- Seals a domed plastic cover to the flat side of a robot's elbow. There is a cover on each side, so 240 a year.
- Datum: the elbow axis, x toward the hand, z up.
- The cover's edge is an arc of 45.5 mm radius round the axis, with straight flanks back to corners at (-133, -24) and (-126, 46), rounded to 14 mm, and a shallow arc between them through (-149, 13.5).
- Openings to keep inside the seal: 74 mm round the axis, on both sides. On the cable side also a 60 mm square with 16 mm corners, centred at (-107, 10), and a gauge pin's 3 mm hole at (35.9, 20.8), 4 mm wide at its mouth. On the drive side also a slot for the motor's pilot, 50.3 mm wide and 53.3 mm long in x, centred at (-107.1, 9.4), and four slots for the heads of the motor's screws, 7.8 mm wide; the two nearest the cover's edge end in rounds about (-133.3, 34.1) and (-133.3, -15.4).
- M3 screws at (39.7, -12.1), (-57, -28), (-52, 37) and (-142.5, 12). Round each, the cover has a stop of 5.6 mm diameter that holds a 1 mm gap.
- Dry room, some dust; the cover comes off for belt changes.

With only 45.5 - 37 = 8.5 mm between the round opening and the cover's edge, the seal has to be a narrow strip. It is 3.5 mm wide and follows the edge all round. At each screw it widens into a lobe of 9.6 mm diameter with a 5.8 mm hole for the stop, so the strip is never cut through and the stops locate it. It partly covers two of the motor's slots and the gauge pin's hole, but at least 1.5 mm of its width still bears on metal outside them, enough against dust. The gasket has to come off with the cover before the gauge pin goes in.

Closed-cell EPDM foam, 1.5 mm thick, is squeezed by a third in the 1 mm gap. A soft seal matters here because the cover is plastic and has only four screws; a hard one would bow its edge between them.

The laser cuts it from sheet. It is flat and has no top or bottom, so one shape does for both covers.

CAD program (CadQuery, mm):

```python
"""Elbow gasket. The origin is on the shoulder axis, so the elbow axis is at x = 390; the brief's z is y here."""

import math
import cadquery as cq

UPPER_ARM = 390
COVER_BOSS_R = 4.8
FOAM = 1.5
COVER_STOP_D = 5.6
ELBOW_COVER_R, ELBOW_COVER_END, ELBOW_COVER_END_R = 45.5, (281, 10), 40
ELBOW_COVER_CORNERS = (257, -24), (264, 46)


def polar(r, degrees, about=(0, 0)):
    return about[0] + r * math.cos(math.radians(degrees)), about[1] + r * math.sin(math.radians(degrees))


def direction(start, end):
    return math.degrees(math.atan2(end[1] - start[1], end[0] - start[0]))


J3 = (UPPER_ARM, 0)
ELBOW_COVER_HOLES = [polar(41.5, -17, J3), (333, -28), (338, 37), (247.5, 12)]


def touch(point, centre, r, hand):
    """Where a line from the point touches the circle; hand 1 is anticlockwise from the point, seen from the centre."""
    dx, dy = point[0] - centre[0], point[1] - centre[1]
    return polar(r, math.degrees(math.atan2(dy, dx) + hand * math.acos(r / math.hypot(dx, dy))), centre)


front, back = ELBOW_COVER_CORNERS
a, b = touch(front, J3, ELBOW_COVER_R, 1), touch(back, J3, ELBOW_COVER_R, -1)
end = polar(ELBOW_COVER_END_R, 175, ELBOW_COVER_END)
holes = ELBOW_COVER_HOLES
width = 3.5

outline = (
    cq.Workplane("XY")
    .moveTo(*front)
    .lineTo(*a)
    .threePointArc((UPPER_ARM + ELBOW_COVER_R, 0), b)
    .lineTo(*back)
    .threePointArc(end, front)
    .close()
    .extrude(FOAM)
    .edges("|Z")
    .filter(lambda e: e.Center().x < ELBOW_COVER_END[0])
    .fillet(14)
)
inside = outline.faces(">Z").wires().toPending().offset2D(-width).extrude(-FOAM, combine=False)
gasket = outline.cut(inside)

# Each hole's pad runs square to the nearest edge and is trimmed by the outline
end_arc = cq.Edge.makeThreePointArc(cq.Vector(*back), cq.Vector(*end), cq.Vector(*front))
end_centre = end_arc.arcCenter().toTuple()
pad_angles = [-17, direction(J3, a), direction(J3, b), direction(end_centre, holes[3])]
reach = 10
for hole, angle in zip(holes, pad_angles):
    pad = (
        cq.Workplane("XY")
        .moveTo(*polar(reach, angle, hole))
        .slot2D(2 * reach + 2 * COVER_BOSS_R, 2 * COVER_BOSS_R, angle)
        .extrude(FOAM)
    )
    gasket = gasket.union(pad.intersect(outline))

stops = cq.Workplane("XY").pushPoints(holes).circle(COVER_STOP_D / 2 + 0.1).extrude(FOAM)

result = gasket.cut(stops)
```
